Behind a hydraulic test rig, the supply's hoses meet the rig's own. This part joins them and takes their pull.

- Mounted on an upright wall with two M10 threads, 73 mm above and below a centre 115 mm above the floor. The wall is 20 mm thick.
- A plate overhangs the wall by 50 mm, its underside 220 mm above the floor.
- Lines arrive from both sides, parallel to the wall: pressure (21 MPa) and return with M22 × 1.5 studs 14 mm long and 27 mm hexagons; a drain with M5 studs 5 mm long.
- Spanners must reach every fitting.
- A foot on a hose pulls with 1 kN.
- 10 a year.

Each line only has to pass straight through, so a solid block with ports tapped from side to side does it without inner galleries.

The thickness is 40 mm: two 14 mm studs leave 12 mm between their ends. The ports stand 42 mm apart, which leaves 15 mm between the flats of neighbouring hexagons. Their axes lie 66 mm from the wall, outside the overhang, so a spanner can swing. The drain is a 4.2 mm hole with an M5 thread at each end.

The outline is 170 × 90 mm. At least 13 mm of steel surrounds the pressure thread, ample for 21 MPa. Two M10 screws run through the depth, their heads sunk 25 mm so that 80 mm screws reach 15 mm into the wall. A 1 kN pull along a hose adds under 2 kN to each. It is milled from C45 and zinc-plated.

CAD program (OpenSCAD, mm):

```openscad
/*
Connector block.

x runs up from the centre between the screws, 115 mm above the floor; y runs out from the wall, z along the lines from one side face.
*/

$fn = 96;

SIDES = [-1, 1];
HOSE_PORT = 22;  // M22x1.5, ISO 9974-1
CONNECTOR = [170, 90, 40];
CONNECTOR_OUT = 66;
CONNECTOR_SCREW = 73;
RETURN_PORT = -42;
PRESSURE_PORT = 0;
DRAIN_PORT = 42;
CLEARANCE = 11;  // M10
SCREW_RECESS = [18, 25];  // diameter, depth
DRAIN_TAP = [5, 8];  // M5, depth
DRAIN_DRILL = 4.2;
LEAD_IN = 0.5;
BEVEL = 2;
eps = 0.01;

// Holes run down from the origin, along -z.
module drilled_hole(d, depth) {
    translate([0, 0, -depth])
        cylinder(d = d, h = depth + eps);
}

module tapped_hole(d, depth) {
    drilled_hole(d, depth);
    translate([0, 0, -LEAD_IN])
        cylinder(r1 = d / 2, r2 = d / 2 + LEAD_IN + eps, h = LEAD_IN + eps);
}

module screw_hole() {
    drilled_hole(CLEARANCE, CONNECTOR[1] + eps);
    drilled_hole(SCREW_RECESS[0], SCREW_RECESS[1]);
}

// A rectangle centred on x = 0, rising from y = 0, with bevelled corners.
module outline(width, height, bevel) {
    x = width / 2;
    polygon([
        [-x + bevel, 0], [x - bevel, 0],
        [x, bevel], [x, height - bevel],
        [x - bevel, height], [-x + bevel, height],
        [-x, height - bevel], [-x, bevel]
    ]);
}

difference() {
    linear_extrude(CONNECTOR[2])
        outline(CONNECTOR[0], CONNECTOR[1], BEVEL);

    for (s = SIDES)
        translate([s * CONNECTOR_SCREW, CONNECTOR[1], CONNECTOR[2] / 2])
            rotate([-90, 0, 0])
                screw_hole();

    for (x = [RETURN_PORT, PRESSURE_PORT])
        translate([x, CONNECTOR_OUT, CONNECTOR[2]])
            tapped_hole(HOSE_PORT, CONNECTOR[2] + eps);

    // The drain is drilled through and tapped from both side faces.
    translate([DRAIN_PORT, CONNECTOR_OUT, 0]) {
        translate([0, 0, CONNECTOR[2]]) {
            drilled_hole(DRAIN_DRILL, CONNECTOR[2] + eps);
            tapped_hole(DRAIN_TAP[0], DRAIN_TAP[1]);
        }
        mirror([0, 0, 1])
            tapped_hole(DRAIN_TAP[0], DRAIN_TAP[1]);
    }
}
```
